The back wall of a driverless cart doubles as its control panel. Positions are from the centreline (positive to the right as seen from the cart's front, so to the left for someone facing the panel) and the floor, in mm.

- M4 screws hold it to two upright 30 mm tubes at ±260, at heights 218 and 282.
- 22 mm controls: stop buttons at ±222, horn −130, lamp −65, reset 0, all at 285; main switch at 130, 270. They must not turn.
- A 20 mm charging socket at 95, 220, and an aerial jack with a 1/4 inch thread at −97, 228.
- Two 10 mm screw rods pass at ±186, height 175. They are already in place when the panel is fitted from behind and above, each with a 50 mm knob on its rear end; the panel must pass the knob's 18 mm hub and a nut 18.5 mm across its corners.
- Neighbours begin at ±278; the load lies at 344.
- A stop button may be struck with 200 N.
- Wiped with disinfectant; 20 a year.

Two needs shape this panel: many holes in exact places, and stiffness against a slap. Laser-cut 5052 aluminium, 2 mm thick and powder-coated white, gives the first cheaply and stands wiping.

For the second, the top edge is folded forward into a lip 20 mm deep. A blow of 200 N on a stop button, 38 mm from a tube, bends the panel with about 7 N m. The lip alone would carry that at 53 MPa. It is 470 mm wide and so fits between the tubes with 10 mm to spare at each side. Past its ends, 25 mm from the screws, the flat sheet alone takes 4.6 N m. Spread over some 60 mm around the upper screw, that is about 116 MPa, and the sheet yields at about 190.

The controls sit in 22.5 mm holes with a keyway on top, which keeps them from turning. The charging socket has a 20.2 mm hole and the aerial 6.5.

The rods pass through notches 22 mm wide, open at the bottom edge, so the panel drops over them. It is 548 mm wide, 4 mm short of its neighbours on each side, and ends at 336, below the load.

The part in FreeCAD (millimetres):

```python
"""Rear panel, drawn lying on its outer face: x from the centreline, positive to the right as seen from the cart's front; y is the height over the floor; z points forward, into the cart."""

import math
import FreeCAD as App
import Part
from FreeCAD import Vector

TOP_X = 260
LEG_SCREW_ZS = (218, 282)  # leaves drill and rivet-nut setter 30 clear of the frame's tubes below and above
BOX_Z = 175
CLEAR = {2.5: 2.9, 3: 3.4, 4: 4.5, 5: 5.5, 6: 6.6, 8: 9}  # clearance holes by thread
SHEET_T = 2
PANEL_R = 6
PANEL_TOP = 336
WALL_HALF = 274
REAR_FOOT, REAR_NOTCH = 168, 22  # open notches pass the screw rods
FOLD, FOLD_W = 20, 470  # depth and width of the stiffening lip
LIFT_X = 186
CONTROL_HOLE, CONTROL_NOTCH, SOCKET_HOLE = 22.5, (3.3, 13), 20.2  # 22 mm controls and their keyway, IEC 60947-5-1
SMA_HOLE = 6.5
ANTENNA_AT = (-97, 228)
STOP_X, CONTROL_Z = 222, 285  # a stop button at each rear corner, within reach from that side
CONTROLS = {"left stop": (-STOP_X, CONTROL_Z), "horn": (-130, CONTROL_Z), "lamp": (-65, CONTROL_Z), "reset": (0, CONTROL_Z), "switch": (130, 270), "right stop": (STOP_X, CONTROL_Z), "charge": (95, 220)}
SIDES = (-1, 1)


def holes(points, d):
    """Holes through the sheet."""
    return [Part.makeCylinder(d / 2, SHEET_T, Vector(x, y, 0)) for x, y in points]


LIFT_XS = (-LIFT_X, LIFT_X)
LEG_SCREWS = [(s * TOP_X, z) for s in SIDES for z in LEG_SCREW_ZS]

t, buttons = SHEET_T, [p for name, p in CONTROLS.items() if name != "charge"]
top = PANEL_TOP - 2 * t

panel = Part.makeBox(2 * WALL_HALF, top - REAR_FOOT, t, Vector(-WALL_HALF, REAR_FOOT, 0))
panel = panel.makeFillet(PANEL_R, [e for e in panel.Edges if e.BoundBox.ZLength > t / 2])

cuts = holes(LEG_SCREWS, CLEAR[4]) + holes(buttons, CONTROL_HOLE) + holes([CONTROLS["charge"]], SOCKET_HOLE) + holes([ANTENNA_AT], SMA_HOLE)
for x, y in buttons:
    cuts.append(Part.makeBox(*CONTROL_NOTCH, t, Vector(x - CONTROL_NOTCH[0] / 2, y, 0)))
for x in LIFT_XS:
    r = REAR_NOTCH / 2
    low = 2 * REAR_FOOT - BOX_Z
    left, right = Vector(x - r, BOX_Z, 0), Vector(x + r, BOX_Z, 0)
    notch = Part.Wire([
        Part.Arc(right, Vector(x, BOX_Z + r, 0), left).toShape(),
        Part.makePolygon([left, Vector(x - r, low, 0), Vector(x + r, low, 0), right]).Edges[0],
        Part.makeLine(Vector(x - r, low, 0), Vector(x + r, low, 0)),
        Part.makeLine(Vector(x + r, low, 0), right),
    ])
    cuts.append(Part.Face(notch).extrude(Vector(0, 0, t)))
panel = panel.cut(cuts)

# the section of the lip; inside radius t
x0, c = -FOLD_W / 2, math.sqrt(0.5)
outer = [Vector(x0, top, 0), Vector(x0, top + 2 * t * c, 2 * t - 2 * t * c), Vector(x0, PANEL_TOP, 2 * t)]
inner = [Vector(x0, PANEL_TOP - t, 2 * t), Vector(x0, top + t * c, 2 * t - t * c), Vector(x0, top, t)]
tip = [Vector(x0, PANEL_TOP, FOLD), Vector(x0, PANEL_TOP - t, FOLD)]
section = Part.Wire([
    Part.Arc(*outer).toShape(),
    Part.makeLine(outer[2], tip[0]),
    Part.makeLine(tip[0], tip[1]),
    Part.makeLine(tip[1], inner[0]),
    Part.Arc(*inner).toShape(),
    Part.makeLine(inner[2], outer[0]),
])
lip = Part.Face(section).extrude(Vector(FOLD_W, 0, 0))

result = panel.fuse(lip).removeSplitter()
Part.show(result)
```
